A terminal's main circuit board hangs behind the picture tube from two frames, one on each side of the neck, 75 mm from the centre plane. Design one that serves both sides: 300,000 a year.

Coordinates are (back, up) in mm, with the board's underside at 0 up.

- In front it is welded to two 5 mm cross wires, centred at (174.3, 225.9) and (69.9, 21.0).
- At the rear it is welded to a bracket whose front face is at 316.5 back, from 72 to 86.5 up.
- Three board tabs, 12 wide, are welded to its outer side at 105, 195 and 285 back. They reach 27.6 up.
- The glass comes as far as (175, 202) and (199, 150). Ribs in the cover reach in to (216, 168) and (242, 129), and the roof's underside is 101.8 up at 314 back.

A push on the mains plug can load one frame with 71 N forward, acting at 5.5 up.

Everything this frame joins lies in or beside one upright plane, so one bent wire can reach it all. It is 5 mm S235, CNC-bent with three bends of 8 mm centreline radius, welded and then zinc-plated. Being flat, it serves left and right alike.

The lower run lies level with the lower cross wire, 21 mm up, and is straight from 72 to 306 mm back, past all three tabs. The upright is centred at 314, which puts its surface on the bracket's face, and it is straight over the bracket's full height.

The top run at 97 to 99 mm stays at least 2 mm under the roof. From there the wire climbs between glass and cover ribs, with about 1.3 mm to the nearest rib. Both ends are cut to butt against the cross wires.

The plug's push acts 15.5 mm below the run: 71 × 15.5 / 12.3 = 89 MPa in bending, plus 4 MPa direct. That is less than half the 235 MPa yield.

The model, in FreeCAD:

```python
"""Side frame."""

import math

import FreeCAD as App
import Part
from FreeCAD import Placement, Rotation, Vector

DESK = Placement(Vector(0, 0, 0), Rotation(Vector(0, 0, 1), -90))  # x along the keyboard, y away from the typist
LEAN, FRAME_Z = 23, 60
SOLE_T = 1.5
SCREEN = DESK * Placement(Vector(0, 0, SOLE_T + FRAME_Z), Rotation(Vector(1, 0, 0), -LEAN))
WALL = 3
TOP = 248
TUBE_R = 35
TUBE_Z = TOP / 2
SKIRT = 62
BODY_TILT = 4
BODY = DESK * Placement(Vector(0, 0, SOLE_T + 15), Rotation(Vector(1, 0, 0), BODY_TILT))
TO_BODY = BODY.inverse() * SCREEN
PLATE_Y = 322
WIRE = 5
WIRE_R = 8
HOOP_Z = 115
HOOP_OUT = 37
FOOT_T = 1.5
FOOT_LEG = 37
PAD_T = 4
PAD_SQUEEZE = 0.7
FOOT_KNEE = TUBE_R + SKIRT + (PAD_T - PAD_SQUEEZE) * 2**0.5 - FOOT_LEG
HOOP_Y = FOOT_KNEE + FOOT_LEG + (FOOT_T + WIRE / 2) * 2**0.5 - HOOP_OUT
BRACKET_T = 2.5
FRAME_REAR, FRAME_TOP, FRAME_KNEE = PLATE_Y - WALL - BRACKET_T - WIRE / 2, 97, (256, 99)


def in_body(y, z):
    """A point of the screen frame's side view, in the body frame."""
    p = TO_BODY.multVec(Vector(0, y, z))
    return p.y, p.z


def frame_points():
    top, low = (Vector(0, *in_body(HOOP_Y, TUBE_Z + s * HOOP_Z)) for s in (1, -1))
    knee = Vector(0, *FRAME_KNEE)
    return [
        top + (knee - top).normalize() * (WIRE / 2),
        knee,
        Vector(0, FRAME_REAR, FRAME_TOP),
        Vector(0, FRAME_REAR, low.z),
        low + Vector(0, WIRE / 2, 0),
    ]


def rounded_path(points, r):
    """An open wire through the points, its corners rounded to radius r."""
    edges = []
    start = points[0]
    for before, corner, after in zip(points, points[1:], points[2:]):
        a = (before - corner).normalize()
        b = (after - corner).normalize()
        half = a.getAngle(b) / 2
        setback = r / math.tan(half)
        first, last = corner + a * setback, corner + b * setback
        middle = corner + (a + b).normalize() * (r / math.sin(half) - r)
        edges.append(Part.LineSegment(start, first).toShape())
        edges.append(Part.Arc(first, middle, last).toShape())
        start = last
    edges.append(Part.LineSegment(start, points[-1]).toShape())
    return Part.Wire(edges)


points = frame_points()
d = WIRE
r = WIRE_R

path = rounded_path(points, r)
profile = Part.Wire([Part.makeCircle(d / 2, points[0], points[1] - points[0])])

result = path.makePipeShell([profile], True, False)
Part.show(result)
```
